- Closes the gear chamber of a steering servo, holds the upper bearings and end stops, and mounts the servo in a car.
- Datum: middle of the servo's base, mm, z up. The cover starts at z 23, on a 40.2 x 20 case.
- Chassis: four 4.4 holes on 48.5 x 10, open to the ends by 2.6 slots.
- Output axis x -10.1, y 0: ball bearing 10 x 2.5 from z 34.6, under a collar with a 9.8 x 0.8 flange and 8.2 neck. Load up to 100 N sideways.
- Gear pins' brass seats, 3 across, at x 0.3 and 9.3, from z 34.2. All seats true within 0.03.
- Output wheel's top z 31.2. Its stop dog, 2 wide, reaches radius 7 and z 34, points to -x at mid travel, and must stop at 95° each way against 0.88 N·m.
- Dowels, 1.5 across, x -4.3, y ±8.3, up to z 26.6.
- Case screws: four 2 mm tapping screws from below, x ±17.7, y ±7.4, up to z 29.4.
- 50,000 yearly; dust, no water.

I mould this in PA6-GF30, because ears, stops and bearing housings then come in one piece. The seats need 0.03 mm, so the bearing pocket, both pin seats and both dowel holes are milled to size afterwards in one set-up. The pocket is 10.01 mm, a push fit for the bearing. It carries on upward to trap the collar's flange.

The stops are two lugs hanging from the ceiling to z 31.6, which clears the turning wheel by 0.4 mm. They start at radius 5.2, so each meets the dog over 1.8 x 2.4 mm. At stall the dog pushes with 0.88 / 0.0061 = 144 N, or 33 MPa. The dowel bosses stand right behind the lugs and back them up.

The ears are 2.5 mm thick, each with a wedge rib running into the end wall. The roof slopes down toward the motor end.

The model, in build123d:

```python
"""Top cover."""

import functools
import math
from typing import NamedTuple
from build123d import *

CASE_L, CASE_W, CORNER_R = 40.2, 20, 1  # with its draft it passes the standard servo opening of 41 x 20.5, lead first
HIGH_SEAM = 23
DRAFT = 0.5
WALL, INSIDE_R = 1.2, 0.4
PILOT_PLAY = 0.05
SLIP = 0.02
SCREW_X, SCREW_Y = 17.7, 7.4
DOWEL_X, DOWEL_Y, DOWEL_BOSS_D = -4.3, 8.3, 3  # two dowels set the top cover's seats over the deck's
DOWEL_DEPTH = 4.2
PIN_CORE_D, DOWEL_CORE_TOP = 1.2, 32  # pin holes are cored, then milled to size; in the cover the core goes on, against sinks
PLATEAU_Z, PANEL_Z, BOSS_Z = 36.3, 37.3, 38.9
SHOULDER_Z = (35.8, 33.2, 31.7)  # cable end, middle, motor end
HOOD_W, NOSE_W, NOSE_X, NOSE_R = 17.5, 14.2, 13, 7
KNEE_X, KNEE_Z, KNEE_R = 17.9, 34.7, 2.5
HEEL_X, HEEL_Z, TOE_Z, OVERRUN = -19.3, 34.9, 30.7, 1  # the hood's slopes reach HEEL_Z and TOE_Z at OVERRUN past the ends
PANEL_X0, PANEL_X1, PANEL_LEAN = -0.2, 12.1, 0.05
RECESS_L, RECESS_W, RECESS_DEPTH = 10.8, 15.8, 0.5
STEP_D, STEP_NECK_R = 16.6, 1.3
BOSS_FOOT_D, BOSS_TOP_D = 12.7, 11.2
EDGE_R, FINE_R, COVE_R = 0.3, 0.15, 0.2
EAR_SPAN, EAR_W, EAR_R, EAR_Z, EAR_T = 54.2, 17.8, 2, 26.3, 2.5
MOUNT_L, MOUNT_W, MOUNT_D, MOUNT_SLOT = 48.5, 10, 4.4, 2.6
RIB_L, RIB_H, RIB_T, RIB_ROOT_X = 4, 1.4, 1, 19.9
CEILING_Z, INNER_KNEE, INNER_TOE = 35, (17.1, 33.6), (19.6, 30.2)  # x and z under the hood's slopes
COVER_BOSS_R, PILOT_D, PILOT_TOP, DEEP_PILOT_TOP = 2, 1.6, 30.4, 34  # for the case screws; cored deeper at the cable end
LUG_Z, LUG_L, LUG_INNER_R = 31.6, 3, 5.2  # the ends of the stop dog's track
SEAT_BOSS_D, SEAT_BOSS_Z = 5.2, 34.4
DECK_Z = 23.5
SCREW_HOLE_D = 2.2
WEB_T = 1
TAPER = 0.1


class Gear(NamedTuple):
    module: float
    teeth: int
    shift: float
    tip_d: float
    face: float
    thinned: float = 0.02  # its share of the backlash


MOTOR_PINION = Gear(0.3, 10, 0.5, 3.85, 2)
WHEEL_1 = Gear(0.3, 50, -0.5, 15.3, 1.2, 0.04)
PINION_1 = Gear(0.3, 10, 0.5, 3.85, 2.3)
WHEEL_3 = Gear(0.4, 34, -0.5, 14, 2.4)
PINION_3 = Gear(0.4, 12, 0.35, 5.85, 4.4)
OUTPUT_WHEEL = Gear(0.4, 40, -0.35, 16.5, 4.5)
LEAD_IN = 0.3


def centres(a, b):
    return a.module * (a.teeth + b.teeth) / 2


OUTPUT_X = -10.1
CENTRE_X = OUTPUT_X + centres(OUTPUT_WHEEL, PINION_3)
MOTOR_X = CENTRE_X + centres(WHEEL_1, MOTOR_PINION)
TRAVEL = 95  # each way to the stops
PIN_D = 1.5
SEAT_D, SEAT_L, SEAT_PROUD, END_PLAY = 3, 1.8, 0.2, 0.2
WHEEL_1_Z = DECK_Z + SEAT_PROUD
PINION_1_Z = WHEEL_1_Z + WHEEL_1.face
WHEEL_3_Z = PINION_1_Z + PINION_1.face + PINION_3.face
HIGH_SEAT_Z = WHEEL_3_Z + WHEEL_3.face + END_PLAY
SHAFT_TOP = 43
DOG_W = 2
BEARING_D = 10
BEARING_W = 2.5
BEARING_Z = 34.6
BEARING_FIT = 0.01
COLLAR_D = 8.2
FLANGE_T = 0.8
POCKET_D, POCKET_H = BEARING_D + BEARING_FIT, BEARING_W + FLANGE_T + END_PLAY
TAPPING_PITCH = 0.6
LOW = (Align.CENTER, Align.CENTER, Align.MIN)
HIGH = (Align.CENTER, Align.CENTER, Align.MAX)
END_X = CASE_L / 2
HOOD_END = END_X + OVERRUN
UNDER_EAR = (EAR_Z - HIGH_SEAM) * math.tan(math.radians(DRAFT))
HOOD_FOOT = SHOULDER_Z[2] - 2 * WALL
LABEL_X = (PANEL_X0 + PANEL_X1) / 2
SCREWS = [(x * SCREW_X, y * SCREW_Y) for x in (-1, 1) for y in (-1, 1)]
DOWELS = [(DOWEL_X, y * DOWEL_Y) for y in (-1, 1)]


def level(z):
    return Plane.XY.offset(z)


def drafted(plan, z0, z1, angle=DRAFT):
    """A plan extruded from z0 to z1, its sides leaning inward by angle."""
    with BuildPart() as prism:
        extrude(level(z0) * plan, abs(z1 - z0), dir=(0, 0, z1 - z0))
        sides = prism.faces().filter_by(lambda face: abs(face.normal_at().Z) < 0.5)
        draft(sides, level(z0), math.copysign(1, z1 - z0) * angle)
    return prism.part


def arcs_at(part, z):
    return part.edges().filter_by(GeomType.CIRCLE).filter_by_position(Axis.Z, z - 0.001, z + 0.001)


def both_sides(feature):
    return [feature, feature.mirror(Plane.XZ)]


def case_outline(inset=0):
    """The case in plan at the upper seam, drawn in by inset."""
    with BuildSketch() as plan:
        RectangleRounded(CASE_L - 2 * inset, CASE_W - 2 * inset, CORNER_R - inset)
    return plan.sketch


def corner_blocks(radius):
    """The four corners round the case screws, each reaching out through the walls."""
    reach = 4
    with BuildSketch() as plan:
        with GridLocations(2 * SCREW_X + reach, 2 * SCREW_Y + reach, 2, 2):
            RectangleRounded(2 * radius + reach, 2 * radius + reach, radius)
    return plan.sketch


def room_outline(inset, corner_r, blend=WALL / 2):
    """The room inside the walls and between the screw bosses."""
    with BuildSketch() as plan:
        Rectangle(CASE_L - 2 * inset, CASE_W - 2 * inset)
        add(corner_blocks(corner_r), mode=Mode.SUBTRACT)
        fillet([corner for way in (Axis.X, Axis.Y) for end in (0, -1) for corner in plan.vertices().group_by(way)[end]], blend)
    return plan.sketch


def hood_outline(inset=0):
    """The raised middle of the top cover in plan, running out past both ends."""
    taper = (HOOD_W - NOSE_W) / 2 / (END_X - NOSE_X)
    half = [(-HOOD_END, HOOD_W / 2 - inset), (NOSE_X, HOOD_W / 2 - inset), (HOOD_END, NOSE_W / 2 - taper * OVERRUN - inset)]
    with BuildSketch() as plan:
        Polygon(*[(x, -y) for x, y in half], *half[::-1], align=None)
        fillet(plan.vertices().group_by(Axis.X)[1], NOSE_R - inset)
    return plan.sketch


def over_shoulders(drop=0):
    """Side view of all that lies above the falling shoulders."""
    reach = END_X + OVERRUN / 2
    with BuildSketch(Plane.XZ) as side:
        with BuildLine():
            arc = ThreePointArc(*[(k * reach, z - drop) for k, z in zip((-1, 0, 1), SHOULDER_Z)])
            Polyline(arc @ 1, (reach, SHAFT_TOP), (-reach, SHAFT_TOP), arc @ 0)
        make_face()
    return side.sketch


@functools.cache
def ear_plate():
    """Both ears as one plate, with their open mounting holes."""
    with BuildSketch() as plan:
        RectangleRounded(EAR_SPAN, EAR_W, EAR_R)
        with GridLocations(MOUNT_L, MOUNT_W, 2, 2):
            Circle(MOUNT_D / 2, mode=Mode.SUBTRACT)
        with GridLocations(MOUNT_L + MOUNT_D, MOUNT_W, 2, 2):
            Rectangle(MOUNT_D, MOUNT_SLOT, mode=Mode.SUBTRACT)
    with BuildPart() as plate:
        add(drafted(plan.sketch, EAR_Z, EAR_Z + EAR_T))
        fillet(plate.edges().group_by(Axis.Z)[-1], FINE_R)
    return plate.part


@functools.cache
def shoulder_block():
    """The cover's walls, up to the falling shoulders with their rounded edge."""
    with BuildPart() as block:
        add(drafted(case_outline(), HIGH_SEAM, BOSS_Z))
        extrude(over_shoulders(), CASE_W, both=True, mode=Mode.SUBTRACT)
        fillet(block.faces().sort_by(Axis.Z)[-1].edges(), EDGE_R)
    return block.part


def keyhole_step():
    """The round step about the shaft, with its neck to the label panel."""
    neck_x, inside = PANEL_X0 - STEP_NECK_R, PANEL_X0 + INSIDE_R
    neck_y = math.sqrt((STEP_D / 2 + STEP_NECK_R) ** 2 - (neck_x - OUTPUT_X) ** 2)
    with BuildSketch() as plan:
        Polygon((OUTPUT_X, 0), (neck_x, -neck_y), (inside, -neck_y), (inside, neck_y), (neck_x, neck_y), align=None)
        with Locations((neck_x, neck_y), (neck_x, -neck_y)):
            Circle(STEP_NECK_R, mode=Mode.SUBTRACT)
        with Locations((OUTPUT_X, 0)):
            Circle(STEP_D / 2)
    with BuildPart() as step:
        extrude(level(PLATEAU_Z) * plan.sketch, PANEL_Z - PLATEAU_Z)
        fillet(arcs_at(step, PANEL_Z), FINE_R)
    return step.part


def lug_outline():
    """One end of the stop dog's track."""
    with BuildSketch() as plan:
        with Locations(Location((OUTPUT_X, 0), 180 - TRAVEL)):
            with Locations((LUG_INNER_R, -DOG_W / 2)):
                Rectangle(CASE_W / 2 - LUG_INNER_R, LUG_L, align=(Align.MIN, Align.MAX))
    return plan.sketch


def dowel_boss_outline(play=0):
    """The boss round the far dowel, reaching into the wall."""
    with BuildSketch() as plan:
        with Locations(DOWELS[1]):
            Circle(DOWEL_BOSS_D / 2 + play)
            Rectangle(DOWEL_BOSS_D + 2 * play, DOWEL_BOSS_D / 2, align=(Align.CENTER, Align.MIN))
    return plan.sketch


def pin_hole(depth):
    """For a pin that is pushed in from +z: its own size, with a lead-in."""
    with BuildPart() as hole:
        Cylinder(PIN_D / 2, depth, align=HIGH)
        Cone(PIN_D / 2, PIN_D / 2 + LEAD_IN, LEAD_IN, align=HIGH)
    return hole.part


@functools.cache
def gear_chamber():
    """The hollow of the top cover: full width under the shoulders, narrower inside the hood."""
    with BuildPart() as ledges:
        extrude(over_shoulders(WALL), CASE_W, both=True)
        add(drafted(hood_outline(WALL), HOOD_FOOT, SHAFT_TOP + OVERRUN), mode=Mode.SUBTRACT)
    with BuildPart() as room:
        add(drafted(room_outline(WALL, COVER_BOSS_R), HIGH_SEAM, CEILING_Z))
        add(ledges.part, mode=Mode.SUBTRACT)
        with BuildSketch(Plane.XZ):
            Polygon((PANEL_X1, CEILING_Z), INNER_KNEE, INNER_TOE, (END_X, PLATEAU_Z), (PANEL_X1, PLATEAU_Z), align=None)
        extrude(amount=CASE_W, both=True, mode=Mode.SUBTRACT)

        # Stop lugs, backed by the dowels' bosses, and the bosses of the two pin seats
        add(both_sides(drafted(lug_outline(), CEILING_Z, LUG_Z)), mode=Mode.SUBTRACT)
        add(both_sides(drafted(dowel_boss_outline(), HIGH_SEAM, CEILING_Z, -DRAFT)), mode=Mode.SUBTRACT)
        with Locations((CENTRE_X, 0, SEAT_BOSS_Z), (MOTOR_X, 0, SEAT_BOSS_Z)):
            Cylinder(SEAT_BOSS_D / 2, CEILING_Z - SEAT_BOSS_Z, align=LOW, mode=Mode.SUBTRACT)
            Cylinder(SEAT_D / 2, HIGH_SEAT_Z + SEAT_L - SEAT_BOSS_Z, align=LOW)

        # Bearing pocket with its lead-in, and the collar's bore
        with Locations((OUTPUT_X, 0, BEARING_Z)):
            Cylinder(BEARING_D / 2 + WEB_T, CEILING_Z - BEARING_Z, align=LOW, mode=Mode.SUBTRACT)
            Cone(POCKET_D / 2 + LEAD_IN, POCKET_D / 2, LEAD_IN, align=LOW)
            Cylinder(POCKET_D / 2, POCKET_H, align=LOW)
            Cylinder(COLLAR_D / 2 + PILOT_PLAY, BOSS_Z - BEARING_Z, align=LOW)

        # Pilot holes of the case screws
        with Locations(*[(x, y, HIGH_SEAM) for x, y in SCREWS]):
            Cylinder(PILOT_D / 2, PILOT_TOP - HIGH_SEAM, align=LOW)
            Cone(SCREW_HOLE_D / 2, PILOT_D / 2, TAPPING_PITCH, align=LOW)
        with Locations(*[(x, y, PILOT_TOP) for x, y in SCREWS if x < 0]):
            Cone(PILOT_D / 2, PILOT_D / 2 - TAPER, DEEP_PILOT_TOP - PILOT_TOP, align=LOW)

        # Cores of the dowels' bosses
        with Locations(*[(x, y, HIGH_SEAM + DOWEL_DEPTH) for x, y in DOWELS]):
            Cylinder(PIN_CORE_D / 2, DOWEL_DEPTH, align=HIGH)
            Cone(PIN_CORE_D / 2, PIN_CORE_D / 2 - TAPER, DOWEL_CORE_TOP - HIGH_SEAM - DOWEL_DEPTH, align=LOW)
    return room.part


@functools.cache
def make_top_cover():
    ear_top = EAR_Z + EAR_T
    with BuildPart() as cover:
        # Hood, cut to its side view, standing on the shoulders
        add(drafted(hood_outline(), HOOD_FOOT, BOSS_Z))
        add(drafted(case_outline(), HIGH_SEAM, BOSS_Z), mode=Mode.INTERSECT)
        with BuildSketch(Plane.XZ) as side:
            Polygon((-HOOD_END, HIGH_SEAM), (HOOD_END, HIGH_SEAM), (HOOD_END, TOE_Z), (KNEE_X, KNEE_Z), (PANEL_X1, PLATEAU_Z),
                    (PANEL_X1 - PANEL_LEAN, PANEL_Z), (PANEL_X0 + PANEL_LEAN, PANEL_Z), (PANEL_X0, PLATEAU_Z), (HEEL_X, PLATEAU_Z), (-HOOD_END, HEEL_Z), align=None)
            fillet(side.vertices().sort_by_distance((KNEE_X, KNEE_Z))[0], KNEE_R)
        extrude(amount=CASE_W, both=True, mode=Mode.INTERSECT)
        fillet([edge for edge in cover.edges() if abs(edge.center().Y) > NOSE_W / 2 and edge.bounding_box().min.Z > SHOULDER_Z[2]], FINE_R)
        add(shoulder_block())
        shoulders = shoulder_block().faces().filter_by(GeomType.PLANE, reverse=True).sort_by(SortBy.AREA)[-1]
        fillet([edge for edge in cover.edges() if shoulders.distance_to(edge @ 0.5) < 0.001 and NOSE_W / 2 < abs(edge.center().Y) < HOOD_W / 2
                and abs(edge.center().X) < KNEE_X], EDGE_R)

        # Keyhole step and boss, each blended at its foot; label recess
        add(keyhole_step())
        fillet([edge for edge in arcs_at(cover, PLATEAU_Z) if edge.radius > CORNER_R], FINE_R)
        with Locations((OUTPUT_X, 0, PANEL_Z)):
            Cone(BOSS_FOOT_D / 2, BOSS_TOP_D / 2, BOSS_Z - PANEL_Z, align=LOW)
        fillet([edge for edge in arcs_at(cover, PANEL_Z) + arcs_at(cover, BOSS_Z) if edge.is_closed], COVE_R)
        with Locations((LABEL_X, 0, PANEL_Z - RECESS_DEPTH)):
            Box(RECESS_L, RECESS_W, RECESS_DEPTH, align=LOW, mode=Mode.SUBTRACT)

        # Ears with their ribs and root blends; the end walls under the ears draw downward
        add(ear_plate())
        with BuildSketch(Plane.XZ):
            Polygon((-END_X - RIB_L, ear_top), (END_X + RIB_L, ear_top), (RIB_ROOT_X, ear_top + RIB_H), (-RIB_ROOT_X, ear_top + RIB_H), align=None)
        extrude(amount=RIB_T / 2, both=True)
        with BuildSketch(Plane.XZ):
            root_x = END_X - (ear_top - HIGH_SEAM) * math.tan(math.radians(DRAFT)) - SLIP
            with Locations((0, ear_top)):
                Rectangle(2 * (root_x + EDGE_R), EDGE_R, align=(Align.CENTER, Align.MIN))
            with Locations((-root_x - EDGE_R, ear_top + EDGE_R), (root_x + EDGE_R, ear_top + EDGE_R)):
                Circle(EDGE_R, mode=Mode.SUBTRACT)
        extrude(amount=EAR_W / 2 - EDGE_R, both=True)
        with BuildSketch(Plane.XZ):
            Polygon((-END_X, HIGH_SEAM), (END_X, HIGH_SEAM), (END_X + UNDER_EAR, EAR_Z), (-END_X - UNDER_EAR, EAR_Z), align=None)
        extrude(amount=EAR_W / 2, both=True)
        add(gear_chamber(), mode=Mode.SUBTRACT)
        with Locations(*[Location((x, y, HIGH_SEAM), (180, 0, 0)) for x, y in DOWELS]):
            add(pin_hole(DOWEL_DEPTH), mode=Mode.SUBTRACT)
    return cover.part


result = make_top_cover()
```
